This part closes a wheel-hub motor's drum, turns with it and carries the brake disc. Distances run from the drum's mouth.

1. Drum: outside 382, bore 356.06; eight M6 threads and, midway between alternate pairs, four 6 mm dowels on a 369 circle.
2. The magnet ring starts 16 inside and must be kept in.
3. Fixed parts inside: 290 diameter up to 4 from the mouth, 320 diameter up to 12.
4. A fixed 90 mm spindle passes through, with a 90 × 110 × 12 lip seal.
5. Brake disc: seat 22 outside the mouth, bore 120.1; six 9 mm screw holes and, midway between them, three 10.4 mm dowel holes on a 138 circle.
6. The caliper starts 16 outside, beyond 108 radius.
7. Brake torque: 1,900 N m. Spray must stay out.
8. 600 a year. All sizes in mm.

The cover must seal, centre two parts and pass brake torque. Cut from a solid disc, about three quarters of the metal would become chips, so I sand-cast it in A356 and machine it all over.

Its wall is 8 mm thick, which leaves 4 mm to the fixed parts inside and 8 mm to the caliper. A spigot of 355.88 mm centres it in the drum and ends 0.3 mm short of the magnet ring. A groove in the spigot holds a 3 mm O-ring, squeezed to 2.43 mm.

At the middle the metal is 22 mm thick. That takes M8 threads 16 mm deep and keeps them blind, so water cannot follow a screw into the motor. A 120 mm pilot centres the disc, and the lip seal sits inside it.

The brake screws are backed by three 10 mm dowels. Without any friction, 1,900 / 0.069 / 3 = 9.2 kN falls on each, or 117 MPa of shear.

The part in CadQuery (millimetres):

```python
"""Motor cover. z runs along the axle into the drum, whose mouth lies at z = -42."""

import math
import cadquery as cq

ROTOR = (336, 356)
MAGNET_Z = (-26, 24)
ROOT_R = 4
DRUM_D = 382
DRUM_Z = (-42, 45)
COVER_PCD = 369
BRAKE_PCD = 138


def tan(degrees):
    return math.tan(math.radians(degrees))


PITCH = {8: 1.25}
DOWEL_FIT = 0.02  # reamed so much under in the piece that holds a dowel, and over in its mate
PIN_PLAY = 0.4  # in a mate that a spigot centres, where the dowels only back up its screws or its bond

COVER_Z = DRUM_Z[0] - 8
BRAKE_Z = DRUM_Z[0] - 22
ENTRY = 2
O_RING_GROOVE = (ROTOR[1] / 2 - 2.4, DRUM_Z[0] + 3, DRUM_Z[0] + 6.8)  # radius of its floor, from, to
SPIGOT, SPIGOT_END = (ROTOR[1] - 14, ROTOR[1] - 0.12), MAGNET_Z[0] - 0.3  # inside and outside; it shuts the rotor in
COVER_BORE, COVER_BOSS, BRAKE_PILOT, SEAL_SEAT = 94, 156, (120, BRAKE_Z - 4), (110, BRAKE_Z + 8)  # diameters, with the pilot's end and the floor for a 90 x 110 x 12 lip seal

(inside, spigot), face, bore, boss = (d / 2 for d in SPIGOT), DRUM_Z[0], COVER_BORE / 2, COVER_BOSS / 2
(pilot, end), (seat, floor) = ((d / 2, z) for d, z in (BRAKE_PILOT, SEAL_SEAT))

part = (
    cq.Workplane("XZ")
    .moveTo(bore, face)
    .lineTo(inside, face)
    .lineTo(inside, SPIGOT_END)
    .lineTo(spigot - ENTRY * tan(30), SPIGOT_END)
    .lineTo(spigot, SPIGOT_END - ENTRY)
    .lineTo(spigot, face)
    .lineTo(DRUM_D / 2, face)
    .lineTo(DRUM_D / 2, COVER_Z)
    .lineTo(boss + ROOT_R, COVER_Z)
    .tangentArcPoint((boss, COVER_Z - ROOT_R), relative=False)
    .lineTo(boss, BRAKE_Z)
    .lineTo(pilot, BRAKE_Z)
    .lineTo(pilot, end)
    .lineTo(seat + ENTRY / 2 * tan(30), end)
    .lineTo(seat, end + ENTRY / 2)
    .lineTo(seat, floor)
    .lineTo(bore, floor)
    .close()
    .revolve(360, (0, 0, 0), (0, 1, 0))
)

# O-ring groove
groove_r, groove_start, groove_end = O_RING_GROOVE
part = part.cut(
    cq.Workplane("XY", origin=(0, 0, groove_start))
    .circle(DRUM_D / 2)
    .circle(groove_r)
    .extrude(groove_end - groove_start)
)

# Cover screws and dowels
cover_face = cq.Workplane("XY", origin=(0, 0, COVER_Z))
part = part.cut(cover_face.polarArray(COVER_PCD / 2, 0, 360, 8).circle(6.6 / 2).extrude(DRUM_Z[0] - COVER_Z))
part = part.cut(cover_face.polarArray(COVER_PCD / 2, 22.5, 360, 4).circle((6 + PIN_PLAY) / 2).extrude(DRUM_Z[0] - COVER_Z))

# Brake screws, blind threads with their core holes, and dowels
brake_face = cq.Workplane("XY", origin=(0, 0, BRAKE_Z))
part = part.cut(brake_face.polarArray(BRAKE_PCD / 2, 0, 360, 6).circle(8 / 2).extrude(16))
part = part.cut(brake_face.polarArray(BRAKE_PCD / 2, 0, 360, 6).circle(round(8 - PITCH[8], 1) / 2).extrude(16 + 2 * PITCH[8]))
part = part.cut(brake_face.polarArray(BRAKE_PCD / 2, 30, 360, 3).circle((10 - DOWEL_FIT) / 2).extrude(18))

result = part
```
